Behind the sloping front edge of a welding table's side screen we need a stiffener, because people grip the screen there to push the table.

The screen is 1.5 mm sheet. Its edge has an inward flange and a lip, which leave a channel 27 wide. The slope is 46.5° from level. At the lower end stands a steel post, 25 wide and 12 thick, whose top is cut square to the slope; its back edge is 108.6 above the tray's rim. At the upper end the screen's level top flange has its underside 468.5 above the rim. Stay about 1 mm below that for the weld.

A hand pushes sideways with 200 N at the top. The part is welded to post, lip and flange, then pretreated and powder coated in an oven.

Seen from the post, the push acts at the full length of the slope: 200 N × 495 mm = 99 N m. A rectangular tube of 25 × 15 mm with 2 mm walls and rounded corners has 804 mm³ against sideways bending, so it sees 123 MPa. S235 allows 235. A tube also resists the twist of an off-centre grip far better than an open lip.

Its 25 mm width matches the post and fits the 27 mm channel. The lower end is sawn square to sit on the post's cut top. The upper end is mitred by 43.5° and so lies level under the flange. Along its back the tube is 495 mm long.

Welding closes both ends. A 5 mm hole in the back, 12 mm from the foot, lets hot air out during welding and in the oven. Sawing and one drilled hole make the part.

CAD program (build123d, mm):

```python
"""Screen stay."""

from functools import cache
from math import atan2, degrees, radians, sin, tan
from build123d import *

SHEET = 1.5
TABLE_W = 940
SCREEN_H = 470
NOSE_H = 117
KNEE_Y = -135
STAY_W, STAY_H, STAY_WALL, STAY_R, STAY_DEPTH = 25, 15, 2, 3, 21  # its back lies so far behind the screen's edge
POST_PLAY = 1
STAY_VENT = 5
STAY_VENT_AT = 12
Y = Vector(0, 1, 0)
Z = Vector(0, 0, 1)


def aim(point, way):
    """The place at a point whose z runs along way."""
    return Plane(point, z_dir=way).location


def drill(points, way, d, depth=4):
    """Holes through the sheet at these points."""
    with Locations(*[aim(p, way) for p in points]):
        Hole(d / 2, depth)


HALF_D = TABLE_W / 2
SLOPE = degrees(atan2(SCREEN_H - NOSE_H, KNEE_Y + HALF_D))
POST_H = NOSE_H - STAY_DEPTH * tan(radians(90 - SLOPE) / 2)  # of its back, above the rim
STAY_L, STAY_MITRE = (SCREEN_H - SHEET - POST_PLAY - POST_H) / sin(radians(SLOPE)), 90 - SLOPE  # along its back


@cache
def make_screen_stay():
    """A tube from the post to the knee, stitch welded along the screen's lip and across its top flange. Its back is y = 0. Its foot on the post is z = 0, and z runs up the slope"""
    with BuildPart() as part:
        with BuildSketch():
            with Locations((0, -STAY_H / 2)):
                RectangleRounded(STAY_W, STAY_H, STAY_R)
                RectangleRounded(STAY_W - 2 * STAY_WALL, STAY_H - 2 * STAY_WALL, STAY_R - STAY_WALL, mode=Mode.SUBTRACT)
        extrude(amount=STAY_L + STAY_H)
        split(bisect_by=Plane((0, 0, STAY_L), z_dir=-Z.rotate(Axis.X, STAY_MITRE)))
        drill([(0, 0, STAY_VENT_AT)], Y, STAY_VENT)
    return part.part


result = make_screen_stay()
```
